At the top of a printer's left upright, a part must close the hollow profile, hold the guide rod, carry a sliding bearing block and support the crossbar. The datum is the lead screw's axis at the upright's end; "out" points away from the machine's middle. The profile's cavity runs from 16.5 in to 18.5 out and from 21 in front to 31 behind. Its M3 screw ports lie at 6.5 in and 8.5 out, 17.5 in front, and at 13 in and 15 out, 27.5 behind. The 8 mm rod ends 20 behind the axis, 8 mm above the datum. The block is 22 mm wide, stands 4.5 mm below the datum, shifts 0.5 mm each way, and is locked by M3 screws 10.5 out, 7 to each side; a belt pulls it inward with about 40 N. The 8 mm screw comes up into the block from below. The crossbar's underside lies 18 mm up; it has a 6.2 mm hole over each of the block's screws for the driver. We need 200,000 a year.

Four jobs at different heights fit one die casting in A380, with its bores machined afterwards.

A 3 mm plate lies on the profile's screw ports. From it a well drops 8 mm into the cavity with 0.2 mm of side play, and its 3.5 mm floor carries the bearing block. The floor's opening is a slot, 10.5 mm wide and 12.5 long, so the 8 mm screw stays clear when it moves with the block. The block's M3 threads are tapped through the floor, where a driver reaches the screws from above.

Four posts of 6.7 mm stand over the ports and rise to 18 mm. The crossbar rests on them, and its screws pass down through them into the upright, so the same four screws clamp crossbar, cap and profile.

The rod enters a boss from below, in a seat of 8.05 mm. That small play lets the cap drop over a rod that already stands in its foot.

CAD program (build123d, mm):

```python
"""Left column cap."""

import functools
from collections import namedtuple
from build123d import *

RIB_DRAFT = 1
CAST_DRAFT = 1.5
POCKET_DRAFT = 3  # cores in die castings
LEAD_IN = 0.5  # chamfer at the mouth of a seat
PITCHES = {2: 0.4, 2.5: 0.45, 3: 0.5}
ROD_Y = 20
ROD_D = 8
COLUMN = COLUMN_IN, COLUMN_OUT, COLUMN_FRONT, COLUMN_BACK = -18.5, 20.5, -23, 33
PORTS = [(-6.5, -17.5), (8.5, -17.5), (-13, 27.5), (15, 27.5)]  # screw ports
CAP_PLATE, CAP_FLOOR, CAP_POST = 3, -4.5, 18  # heights over the column's top
BLOCK_SCREWS = [(10.5, -7), (10.5, 7)]


def outline(*corners):
    """A closed outline through corners (a, b) or (a, b, radius)."""
    with BuildSketch() as sketch:
        Polygon(*(corner[:2] for corner in corners), align=None)
        for a, b, radius in (corner for corner in corners if len(corner) == 3 and corner[2]):
            fillet(sketch.vertices().sort_by_distance((a, b, 0))[0], radius)
    return sketch.sketch


def rect(a0, a1, b0, b1, radius=0):
    return outline((a0, b0, radius), (a1, b0, radius), (a1, b1, radius), (a0, b1, radius))


def discs(d, *centres):
    with BuildSketch() as sketch:
        with Locations(*(centres or [(0, 0)])):
            Circle(d / 2)
    return sketch.sketch


def slot(d, start, end):
    with BuildSketch() as sketch:
        SlotCenterPoint(tuple((a + b) / 2 for a, b in zip(start, end)), end, d)
    return sketch.sketch


def prisms(sketch, axis, start, end, draft=0):
    """A sketch drawn along an axis, narrowing from start to end by the draft. Its coordinates are the other two axes, in the order x, y, z."""
    plane = {"x": Plane.YZ.offset(start), "y": Plane.XZ.offset(-start), "z": Plane.XY.offset(start)}[axis]
    rise, solids = (start - end if axis == "y" else end - start), []
    for face in [face for piece in (sketch if isinstance(sketch, list) else [sketch]) for face in piece.faces()]:
        face = face if face.normal_at().Z > 0 else -face
        solid = Solid.extrude(face, (0, 0, abs(rise)))
        if draft:
            solid = solid.draft(solid.faces().sort_by(Axis.Z)[1:-1], Plane.XY, draft)
        solids.append((solid if rise > 0 else solid.mirror(Plane.XY)).moved(plane.location))
    return solids


def pad(*sizes):
    add(prisms(*sizes))


def pocket(*sizes):
    add(prisms(*sizes), mode=Mode.SUBTRACT)


def turned(*profile):
    """A solid about z, from points (diameter, z)."""
    with BuildPart() as body:
        with BuildSketch(Plane.XZ):
            Polygon(*((d / 2, z) for d, z in profile), align=None)
        revolve(axis=Axis.Z)
    return body.part


RIGHT = (1, 0, 0)
BACK = (0, 1, 0)
DOWN = (0, 0, -1)
UP = (0, 0, 1)


def aim(point, way):
    """The place at a point whose z axis points that way."""
    across = BACK if abs(way[0]) > 0.9 else Vector(RIGHT) - Vector(way) * way[0]
    return Plane(point, x_dir=across, z_dir=way).location


Bore = namedtuple("Bore", "at way d depth kind sink", defaults=("drill", 0))
POINT = 0.3  # height of a drill's point, in diameters


def seat(at, way, d, depth, kind="flat"):
    """A bore with a lead-in, for what is pressed or fitted into it."""
    return Bore(at, way, d, depth, kind, round(d + 2 * LEAD_IN, 1))


def drilled(bore):
    """Diameter and depth of the drill that goes first."""
    if bore.kind == "tap":
        return round(bore.d - PITCHES[bore.d], 2), bore.depth + 2 * PITCHES[bore.d]
    return (round(bore.d - 0.2, 1), bore.depth + 0.6) if bore.kind == "ream" else (bore.d, bore.depth)


def drill(bores):
    for bore in bores:
        d, depth = drilled(bore)
        mouth = [(bore.sink, 0), (bore.d, (bore.sink - bore.d) / 2)] if bore.sink else [(bore.d, 0)]
        step = [(bore.d, bore.depth), (d, bore.depth)] if d < bore.d else []
        tip = (0, depth + (0 if bore.kind == "flat" else POINT * d))
        add(aim(bore.at, bore.way) * turned((0, -0.5), (mouth[0][0], -0.5), *mouth, *step, (d, depth), tip), mode=Mode.SUBTRACT)


@functools.cache
def column_cap_casting():
    """Closes the column, seats rod and adjustment block, and spaces the crossbar."""
    with BuildPart() as cap:
        pad(rect(COLUMN_IN + 2, COLUMN_OUT - 2, COLUMN_FRONT + 2, COLUMN_BACK - 2, 3.2), "z", 0, CAP_PLATE, CAST_DRAFT)
        pad(rect(COLUMN_IN + 2.2, COLUMN_OUT - 2.2, -14, 14, 3), "z", 0, CAP_FLOOR - 3.5, CAST_DRAFT)
        pocket(rect(-14, 16, -12, 12, 2), "z", CAP_PLATE, CAP_FLOOR, POCKET_DRAFT)
        pocket(slot(10.5, (-1, 0), (1, 0)), "z", CAP_FLOOR, CAP_FLOOR - 3.5, POCKET_DRAFT)
        pad(discs(6.7, *PORTS), "z", CAP_PLATE, CAP_POST, RIB_DRAFT)
        pad(discs(13, (0, ROD_Y)), "z", CAP_PLATE, 11, CAST_DRAFT)
        pocket(discs(7.2, (0, ROD_Y)), "z", 0, 8, POCKET_DRAFT)
    return cap.part


CAP_BORES = [*(Bore((x, y, CAP_POST), DOWN, 3.2, CAP_POST + 0.2) for x, y in PORTS),
             *(Bore((x, y, CAP_FLOOR - 3.5), UP, 3, 4.5, "tap") for x, y in BLOCK_SCREWS)]
CAP_SEATS = [seat((0, ROD_Y, 0), UP, ROD_D + 0.05, 8.5)]


@functools.cache
def make_right_column_cap():
    with BuildPart() as cap:
        add(column_cap_casting())
        drill(CAP_SEATS + CAP_BORES)
    return cap.part


right = make_right_column_cap()

with BuildPart() as left:
    add(right)
    mirror(about=Plane.YZ, mode=Mode.REPLACE)

result = left.part
```
